Between the 120 V and 480 V windings of a dry-type transformer coil, this part insulates one from the other and forms the outer wall of a cooling duct. About the leg's axis, the inner winding measures 144 mm wide and 222 mm deep with 26 mm corner radii; 10 mm high sticks stand all round it, at most 55 mm apart and also in the corners, beside a 31 mm wide lead packed out to the same height. The outer winding is wound directly onto this part and both windings are 380 mm high, centred between end supports 400 mm apart; the insulation must withstand a 10 kV impulse, a short circuit drives the two windings apart, they may average 155 °C, and 1,800 pieces are needed a year.

The duct's air already separates the windings, but the sticks and the lead bridge it, so a solid wall is needed as well. It is aramid paper, wound in place over the sticks and later impregnated with the coil.

- **Inside:** 164 x 242 mm, which is the inner winding plus 10 mm all round. The corner radius grows by the same 10 mm, from 26 to 36 mm. If it stayed at 26 mm, the duct would open to 14 mm across the corner and the 10 mm sticks there would support nothing.
- **Wall:** 2 mm. Even if it took the whole impulse alone, that is 10 / 2 = 5 kV/mm, well within what aramid paper bears. The sticks hold it while the wire is wound on, and a short circuit pushes the wire away from it.
- **Height:** 400 mm, so it stands 10 mm beyond both windings at each end and lengthens the path over its edge. Any taller, and it would hold the end supports off the coil.

The model, in FreeCAD:

```python
"""Barrier."""

import FreeCAD as App
import Part
from FreeCAD import Vector

LEG_W = 95
STACK = 130
WINDING_H = 380
MARGIN = 10  # the aramid layer insulation stands so far beyond the conductor at each end
TUBE_PLAY, TUBE_R, TUBE_T, BARRIER_T = 1.5, 3, 2, 2
LV_PACKS = (10.5, 10.5)
DUCT = 10
WEDGE_T = 3


def grown(ring, build):
    """A coil's outline (half width, reach to front and rear, corner radius) after one more build."""
    return tuple(size + build for size in ring)


def ducted(ring):
    """The outline over a row of sticks at front and rear. In the core's windows the turns lie close."""
    return ring[0], ring[1] + DUCT, ring[2]  # one arc from the last stick to the side


TUBE_IN = (LEG_W / 2 + TUBE_PLAY, STACK / 2 + WEDGE_T, TUBE_R)
TUBE_OUT = grown(TUBE_IN, TUBE_T)
LV_IN = ducted(TUBE_OUT)
LV_DUCT = grown(LV_IN, LV_PACKS[0])
LV_OUT = grown(ducted(LV_DUCT), LV_PACKS[1])
BARRIER_IN = grown(LV_OUT, DUCT)
HV_IN = grown(BARRIER_IN, BARRIER_T)
COIL_H = WINDING_H + 2 * MARGIN


def coil_block(ring, height):
    half_width, reach, radius = ring
    block = Part.makeBox(2 * half_width, 2 * reach, height, Vector(-half_width, -reach, -height / 2))
    corners = [e for e in block.Edges if e.BoundBox.ZLength > height / 2]
    return block.makeFillet(radius, corners)


inside = BARRIER_IN
outside = HV_IN
height = COIL_H

sleeve = coil_block(outside, height).cut(coil_block(inside, height))

result = sleeve
Part.show(result)
```
